Design the piece that joins a toy quadcopter's propeller to its rotor shaft, 400,000 a year. Heights are from the top face of the upper bronze bearing, on which the piece rests at standstill. The steel shaft is 1.95 mm up to a shoulder at 2.2 mm; above that it is 1.7 mm and knurled for 4 mm, then plain 1.66 mm up to 10.8 mm. The propeller's stem is 5.5 mm outside, starts at 3.2 mm and must be centred and driven at up to 4.6 mN m and 7,000 rpm. It comes off with one 1.4 x 5 mm screw from above, whose head sits at 16.5 mm.

The collar stays on the shaft for good while the propeller comes off, so the two ends work differently. Below, a 1.66 mm bore is pressed on the 1.7 mm knurl, and a wider mouth slips over the 1.95 mm journal. Above, the outside is a slight taper, 3.6 mm at its foot, with two flats 3.15 mm apart. The taper centres the stem and the flats take the torque, so the screw isn't loaded by it.

The piece is 15.4 mm tall, and the screw grips 3.9 mm of it in a 1.1 mm pilot. The shaft's steel reaches up to just below the screw's tip, which backs the plastic against side blows. I mould it in acetal, which runs well on bronze and takes a formed thread. The taper is also the mould's draft.

The part in build123d (millimetres):

```python
"""Collar. Heights here are from the floor under the toy; the bearing's top face, the brief's zero, lies at z = 43.8."""

import math
from functools import cache
from build123d import *

DRAFT, RIB_DRAFT, DEEP_DRAFT = 1.5, 0.7, 0.55
BOSS_TOP = 43.8
SHAFT_D = 1.95
SHAFT_TIP_D = 1.7
SHAFT_SHOULDER_Z, SHAFT_TOP = 46, 54.6  # the steel runs on up the stem, to just under the propeller's screw
COLLAR_D, COLLAR_Z, COLLAR_FLATS, COLLAR_TOP = 3.7, BOSS_TOP, 3.15, 59.2
PRESS = 0.04
PILOT_D = 1.1
PILOT_DEPTH = 5.2
CORNERS = [(1, -1), (1, 1), (-1, 1), (-1, -1)]  # a rectangle's corners, in order round it
ON_FLOOR = (Align.CENTER, Align.CENTER, Align.MIN)


def lean(height, angle=DRAFT):
    return height * math.tan(math.radians(angle))


def oblong(width, length, x=0, y=0, r=0):
    return [(x + a * width / 2, y + b * length / 2, r) for a, b in CORNERS]


def outline(corners, z=0, inset=0):
    """The face within rounded corners at height z, its edges moved in by inset."""
    if sum(a[0] * b[1] - b[0] * a[1] for a, b in zip(corners, corners[1:] + corners[:1])) < 0:
        corners = corners[::-1]
    points, bends = [Vector(x, y, z) for x, y, _ in corners], []
    for k, (_, _, r) in enumerate(corners):
        come, go = (points[k] - points[k - 1]).normalized(), (points[(k + 1) % len(points)] - points[k]).normalized()
        turn = math.atan2(come.cross(go).Z, come.dot(go))
        inward = Vector(0, 0, 1).cross(come + go).normalized()
        corner, secant = points[k] + inward * inset / math.cos(turn / 2), 1 / math.cos(turn / 2)
        r = math.copysign(max(r - inset * math.copysign(1, turn), 0.3), turn) if r else 0
        reach = r * math.tan(turn / 2)
        bends.append((corner - come * reach, corner + inward * r * (secant - 1), corner + go * reach))
    with BuildLine() as rim:
        for before, (start, middle, end) in zip(bends[-1:] + bends, bends):
            Line(before[2], start)
            if (end - start).length > 1e-6:
                ThreePointArc(start, middle, end)
    return Face(Wire(rim.edges()))


def stack(corners, *levels):
    """A plan lofted through (z, inset) levels."""
    with BuildPart() as solid:
        loft([outline(corners, z, inset) for z, inset in levels], ruled=True)
    return solid.part


def drafted(corners, z0, z1, inset=0, angle=RIB_DRAFT):
    """A plan that narrows from z0 to z1; a negative angle widens it."""
    return stack(corners, (z0, inset), (z1, inset + lean(abs(z1 - z0), angle)))


def pin(d, z0, z1, at=(0, 0), angle=RIB_DRAFT):
    """A round of diameter d at z0 that narrows toward z1; a negative angle widens it."""
    radii = [(z0, d / 2), (z1, d / 2 - lean(abs(z1 - z0), angle))]
    (low, r0), (high, r1) = sorted(radii)
    with BuildPart() as solid:
        with Locations((*at, low)):
            Cone(r0, r1, high - low, align=ON_FLOOR) if angle else Cylinder(r0, high - low, align=ON_FLOOR)
    return solid.part


def turned(*profile):
    """A solid of revolution about z, from (r, z) corners."""
    with BuildPart() as solid:
        with BuildSketch(Plane.XZ):
            Polygon(*profile, align=None)
        revolve(axis=Axis.Z)
    return solid.part


def pilot(z0, z1, at):
    """A screw's drafted pilot hole, with its lead-in at z0."""
    way, taper = math.copysign(1, z1 - z0), lean(abs(z1 - z0) / 2, 0.8)
    return Pos(*at) * turned((0, z0 - way), (0.75, z0 - way), (0.75, z0), (PILOT_D / 2 + taper, z0 + 0.3 * way), (PILOT_D / 2 - taper, z1), (0, z1))


def flatted(d, flats, z0, z1):
    """A round with two flats, narrowing from z0 to z1."""
    with BuildPart() as solid:
        add(pin(d, z0, z1, angle=DEEP_DRAFT))
        add(drafted(oblong(2 * d, flats), z0, z1, 0, DEEP_DRAFT), mode=Mode.INTERSECT)
    return solid.part


@cache
def make_collar():
    """The white driver between shaft and propeller: its taper centres the stem, and its flats, not the screw, carry the torque."""
    r, tip = SHAFT_D / 2, (SHAFT_TIP_D - PRESS) / 2
    end = SHAFT_TOP + 0.2
    with BuildPart() as collar:
        add(pin(COLLAR_D, COLLAR_Z, SHAFT_SHOULDER_Z + 0.8, angle=DEEP_DRAFT))
        add(flatted(COLLAR_D - 0.1, COLLAR_FLATS, SHAFT_SHOULDER_Z + 0.8, COLLAR_TOP))
        add(turned((0, COLLAR_Z), (r + 0.2, COLLAR_Z), (r + 0.03, COLLAR_Z + 0.3), (r + 0.01, SHAFT_SHOULDER_Z - 0.27), (tip, SHAFT_SHOULDER_Z + 0.04), (tip, end), (0, end)), mode=Mode.SUBTRACT)
        add(pilot(COLLAR_TOP, COLLAR_TOP - PILOT_DEPTH, (0, 0)), mode=Mode.SUBTRACT)
    return collar.part


result = make_collar()
```
